Design the part that joins a rover's front steering supports, bumper and battery tray. Datum: robot centre, x across, y forward.

Needs:
- Under it lie two milled arms that carry the lower steering bearings. M4 screws at (±32, 125) and (±32, 155), the latter also through the bumper's foot on top.
- Frame posts at (±51, 140) pass a 5.47 mm spigot through the part into each arm. A 3 mm dowel at (±27, 159) sets each arm's angle. These fits align the steering.
- Shelf posts on top: M4 at (±48, 108).
- Battery tray, lapping below from y = 46 to 61: M4 from below at (±44, 53.5).
- Circuit board of 84 x 54 mm on standoffs: M3 at (±38, 65) and (±38, 111). No dirt may reach it from below.
- Battery straps' feet occupy |x| < 28 up to y = 58.
- The steering yokes leave |x| < 65 free.
- Loads: 97 N sideways or lengthways at a steering bearing; 110 N from the bumper.
- 150 a year.

Everything here meets one plane, so a flat plate does it: 1.5 mm 5052, laser-cut, 114 mm wide and reaching to y = 168.

Laser-cut holes are good enough for screws but not for aligning bearings. The two 5.5 mm post holes and the two 3.02 mm dowel holes are therefore reamed together in a jig. Post and dowel stand about 31 mm apart, which fixes each arm's angle while the screws only clamp.

Two ears run back to y = 46 to lap the battery tray and carry clinch nuts, so the tray's screws can be turned from below. Between them the edge stops at y = 59.5, where it laps the tray by 1.5 mm and clears the strap feet by as much. At y = 61 plate and tray would merely meet edge to edge, right under the circuit board's rear edge, and let dirt through. For the same reason the plate has no window: one of 48 x 22 mm at y = 132 would save 4 g, but open only 6 mm ahead of the board.

The part in build123d (millimetres):

```python
"""Front floor. The origin is on the ground under the robot's centre, and +y is forward."""

import math
from typing import NamedTuple
from build123d import *

SIDES = (1, -1)
CLEAR = {2.5: 2.9, 3: 3.4, 4: 4.5}  # clearance holes
CLINCH_HOLE = {3: 4.2, 4: 5.4}


def tan(degrees):
    return math.tan(math.radians(degrees))


def both(*points):
    """The points and their mirror images in x."""
    return [(side * x, y) for x, y in points for side in SIDES]


def four(x, y):
    return both((x, -y), (x, y))


def symmetric(*half):
    """A whole outline from its +x half, given anticlockwise."""
    return [*half, *((-x, y) for x, y in reversed(half))]


WHEELBASE = 280
AXLE_Y = WHEELBASE / 2
KINGPIN_X = 100
PLATE_T = PANEL_T = 1.5  # PANEL_T is this plate's thickness
FLOOR_UNDER, FLOOR_X, FLOOR_Y = 58, 57, 168
BAY_LAP = (46, 61)
BAY_SCREWS = four(44, 53.5)
FLOOR_NOTCH = 32
FLOOR_LAP = 1.5  # between the ears the plate laps the tray's edge by this much, against dirt
FRAME_POSTS = four(51, AXLE_Y)
SHELF_POSTS = four(48, 108)
DOWEL_D = 5.5
DOWEL_TIGHT = 0.02
BROAD_SCREWS = [(-68, 15), (-68, -15)]
ARM_SCREWS = [p for u, v in BROAD_SCREWS for p in four(KINGPIN_X + u, AXLE_Y + v)]
BROAD_DOWEL, ARM_DOWEL = (-73, -19), (3, 8)  # with the post's spigot it clocks the arm on the floor; diameter, length
FLOOR_DOWELS, FLOOR_DOWEL_HOLE = both((KINGPIN_X + BROAD_DOWEL[0], AXLE_Y - BROAD_DOWEL[1])), ARM_DOWEL[0] + DOWEL_TIGHT
POWER_SCREWS = four(38, 23)
POWER_Y = -88  # the circuit board's middle, counted toward the rear


class Face2D(NamedTuple):
    """One flat face of a folded sheet: where it lies in the piece, and in the blank."""
    place: Location
    flat: Location


class Sheet:
    """Folded sheet: a base face and flanges, bent with an inside radius of one thickness."""
    K = 0.38

    def __init__(self, thickness, plane):
        self.t, self.base = thickness, Face2D(Location(plane), Location())
        self.faces, self.bends = [], []

    def setback(self, angle):
        """From the sharp outer corner to where the bend begins."""
        return 2 * self.t * tan(abs(angle) / 2)

    def allowance(self, angle):
        return math.radians(abs(angle)) * (1 + self.K) * self.t

    def flange(self, parent, a, b, angle):
        """Bends the edge a-b, which has the parent on its right. The new face's origin is the middle of the bend's end, and its y points away."""
        edge = Location(((a[0] + b[0]) / 2, (a[1] + b[1]) / 2, 0), (0, 0, math.degrees(math.atan2(b[1] - a[1], b[0] - a[0]))))
        start, axis_z = Face2D(parent.place * edge, parent.flat * edge), 2 * self.t if angle > 0 else -self.t
        self.bends.append((start, math.dist(a, b), angle, axis_z))
        return Face2D(start.place * Pos(Z=axis_z) * Rot(X=angle) * Pos(Z=-axis_z), start.flat * Pos(Y=self.allowance(angle)))

    def face(self, where, outline, holes=(), windows=(), opening=None):
        """holes: (diameter, places); windows: (width, height, places); opening: the outline of a window that a tab is folded from."""
        with BuildSketch() as sketch:
            Polygon(*outline, align=None)
            if opening:
                Polygon(*opening, align=None, mode=Mode.SUBTRACT)
            for diameter, places in holes:
                with Locations(*places):
                    Circle(diameter / 2, mode=Mode.SUBTRACT)
            for width, height, places in windows:
                with Locations(*places):
                    RectangleRounded(width, height, 5 if min(width, height) > 25 else 1, mode=Mode.SUBTRACT)
        self.faces.append((where, sketch.sketch))

    def folded(self):
        with BuildPart() as part:
            for where, sketch in self.faces:
                extrude(where.place * sketch, self.t, dir=Plane(where.place).z_dir)
            for start, length, angle, axis_z in self.bends:
                with BuildSketch(Plane(start.place * Pos(Z=self.t / 2) * Rot(X=90))):
                    Rectangle(length, self.t)
                revolve(axis=Axis((0, 0, axis_z), (math.copysign(1, angle), 0, 0)).located(start.place), revolution_arc=abs(angle))
        return part.part


FLOOR_FITS = [(DOWEL_D, FRAME_POSTS[2:]), (FLOOR_DOWEL_HOLE, FLOOR_DOWELS)]


def spread(centres, pattern):
    return [(cx + x, cy + y) for cx, cy in centres for x, y in pattern]


def floor_sheet(end, windows, holes=()):
    """One end of the floor, on the +y side."""
    sheet, (ear, notch) = Sheet(PANEL_T, Plane.XY.offset(FLOOR_UNDER)), BAY_LAP
    sheet.face(sheet.base, symmetric((FLOOR_NOTCH, notch - FLOOR_LAP), (FLOOR_NOTCH, ear), (FLOOR_X, ear), *end),
               [(CLEAR[4], [p for p in SHELF_POSTS + ARM_SCREWS if p[1] > 0]), (CLINCH_HOLE[4], BAY_SCREWS[2:]), *FLOOR_FITS, *holes], windows)
    return sheet


def front_floor_sheet():
    """Without windows, to keep dirt off the power board."""
    return floor_sheet([(FLOOR_X, FLOOR_Y)], [], [(CLEAR[3], spread([(0, -POWER_Y)], POWER_SCREWS))])


result = front_floor_sheet().folded()
```
